Wires leave the end of a drone's frame tube for two rotor arms. The tube's end must be closed round them against spray and rinse water, and the wires kept from rubbing. Yearly need: 8,000.

- The tube's bore is 25 mm. Positions are from its axis, y sideways and z up.
- Power wires, 3.2 mm: y ±4, z -2.5 and y ±8.5, z -1.5.
- Signal wires, 2.2 mm: y ±5, z 4.
- Aerial lead, 1.8 mm: y 0, z 1.5.
- Compass lead, 2 mm: y 0, z 7. Only one tube in four has it; in the others a little air from the body's fan should pass there.
- It goes in by hand from the open end and stays in under vibration.
- The wires are drawn through the tube with their plugs on, so they must be laid into it from the side.

Rubber can grip the tube and the wires at once, and EPDM stands water and weather. The plug is 25.6 mm across at its wide end, 0.6 mm over the bore, so pushing it in squeezes the rubber inward onto the wires. The holes can therefore have the wires' own diameters. The plugs don't pass them, so each hole needs a knife slit out to the rim, by which its wire is laid in. The slits aren't drawn; they are cut after moulding, and the same squeeze shuts them.

It is 5 mm long. The side narrows slightly and then runs in to 24.8 mm at the tip, which starts it in the bore by hand. The mould parts at the wide end, so the whole side draws one way.

The thinnest web, between the two power wires on a side, is 1.4 mm. All eight holes are in every piece. Where there is no compass lead, its 2 mm hole lets the air through, so one moulding serves all four tubes.

The part in build123d (millimetres):

```python
"""Root bung. The wide end is at z = 0, and z runs into the tube; x is the brief's y (sideways), and y is its z (up).
Where no compass lead passes, its hole bleeds the fan's air out of the tube."""

import math
from build123d import *

WIRE_DS = (3.2, 3.2, 2.2)
COAX_D = 1.8
COMPASS_LEAD_D = 2
ROOT_LANES, COAX_LANE, COMPASS_LANE = [(4, -2.5), (8.5, -1.5), (5, 4)], (0, 1.5), (0, 7)
BUNG_L, BUNG_GRIP = 5, 0.6
ROOT_D = 28
ROOT_WALL = 1.5


def tan(angle):
    return math.tan(math.radians(angle))


def rod(d, start, end, draft=0):
    """A round bar of diameter d at start, which narrows toward end by the draft."""
    run = Vector(end) - Vector(start)
    plane = Plane(start, z_dir=run)
    return Solid.make_cone(d / 2, d / 2 - run.length * tan(draft), run.length, plane) if draft else Solid.make_cylinder(d / 2, run.length, plane)


def turned(points, radii=None):
    """A solid of revolution about z through (radius, z) points; radii rounds the corners that it numbers."""
    with BuildPart() as part:
        with BuildSketch(Plane.XZ) as section:
            Polygon(*points, align=None)
            for k, radius in (radii or {}).items():
                fillet(section.vertices().sort_by_distance((*points[k], 0))[0], radius)
        revolve(axis=Axis.Z)
    return part.part


def bung(bore, wires):
    """A rubber plug with a hole for each (diameter, place) of wires. The knife slits by which they are laid in are left off"""
    r = (bore + BUNG_GRIP) / 2
    with BuildPart() as part:
        add(turned([(0, 0), (r, 0), (r - 0.1, BUNG_L - 0.8), (r - 0.4, BUNG_L), (0, BUNG_L)]))
        add([rod(d, (x, y, 0), (x, y, BUNG_L)) for d, (x, y) in wires], mode=Mode.SUBTRACT)
    return part.part


arms = [(d, (side * y, z)) for side in (1, -1) for d, (y, z) in zip(WIRE_DS, ROOT_LANES)]

result = bung(ROOT_D - 2 * ROOT_WALL, [*arms, (COAX_D, COAX_LANE), (COMPASS_LEAD_D, COMPASS_LANE)])
```
